- Hinge pin of a prosthetic little finger; 60 a year.
- It passes a plastic fork whose outer faces are 16 mm apart, each ear 2.45 mm thick, and a tongue between them that bears on the pin with two cheeks of 1.6 mm, 0.3 mm inside the ears.
- All holes are reamed to 3.0 mm. The joint turns by up to 90° and must stay free, however hard the pin is fastened.
- Flat seats of 5.2 mm diameter surround the holes on both faces.
- Load: up to 90 N across the pin, shared by both ears.
- It must come out for repair with a small screwdriver.
- Sweat and splashes.

The pin must be fast and the joint free, so the fastening may not squeeze the fork. The shank is 16.2 mm long, 0.2 more than the fork. An M2 screw in its end tightens on the pin itself, and its head only keeps the pin in.

The shank is 2.9 mm, which gives 0.1 mm of play in the reamed holes. The turned head is 4.2 mm across and 1.4 mm high, and lies on the 5.2 mm seat. If it were plain and round, nothing would keep the loose pin from turning with its screw, and a screwdriver could neither tighten the screw nor undo it for repair. So the head has a slot 0.6 mm wide and 0.7 mm deep, in which a second small screwdriver holds it.

The weak section is the tapped end. Each side carries 45 N over a lever of about 2.3 mm from ear to cheek, or 105 N mm. On a 2.9 mm shank with a 2 mm hole that gives 105 / 1.85 = 57 MPa, which stainless steel bears easily.

I take grade 303, because it stands sweat well enough and cuts freely for a small tapped hole. The pin is turned from bar, with 5 mm of thread in a hole 6.5 mm deep, and the slot is sawn across its head.

The part in FreeCAD (millimetres):

```python
"""Short joint pin."""

import FreeCAD as App
import Part
from FreeCAD import Vector

PIN_D = 2.9
PIN_HEAD_D = 4.2
PIN_HEAD = 1.4
PIN_SLOT_W, PIN_SLOT_DEEP = 0.6, 0.7
PIN_END_PLAY = 0.2
PIN_THREAD, PIN_TAP, PIN_DRILL = 2, 5, 6.5

across = 16

# The screw in its end seats on the pin, so that it doesn't squeeze the fork.
length = across + PIN_END_PLAY
end = Vector(0, 0, -length)

lead_in = Part.makeCone(PIN_D / 2 - 0.15, PIN_D / 2, 0.15, end)
shank = Part.makeCylinder(PIN_D / 2, length - 0.15, Vector(0, 0, -length + 0.15))
head = Part.makeCylinder(PIN_HEAD_D / 2, PIN_HEAD - 0.7)
head_top = Part.makeCone(PIN_HEAD_D / 2, PIN_HEAD_D / 2 - 0.7, 0.7, Vector(0, 0, PIN_HEAD - 0.7))
pin = lead_in.multiFuse([shank, head, head_top]).removeSplitter()

pin = pin.cut(Part.makeCylinder(PIN_THREAD / 2, PIN_TAP, end))
pin = pin.cut(Part.makeCylinder((PIN_THREAD - 0.4) / 2, PIN_DRILL, end))

# a screwdriver in this slot keeps the pin from turning with its screw
slot = Part.makeBox(
    PIN_HEAD_D + 1,
    PIN_SLOT_W,
    2 * PIN_SLOT_DEEP,
    Vector(-(PIN_HEAD_D + 1) / 2, -PIN_SLOT_W / 2, PIN_HEAD - PIN_SLOT_DEEP),
)
pin = pin.cut(slot)

result = pin.removeSplitter()
Part.show(result)
```
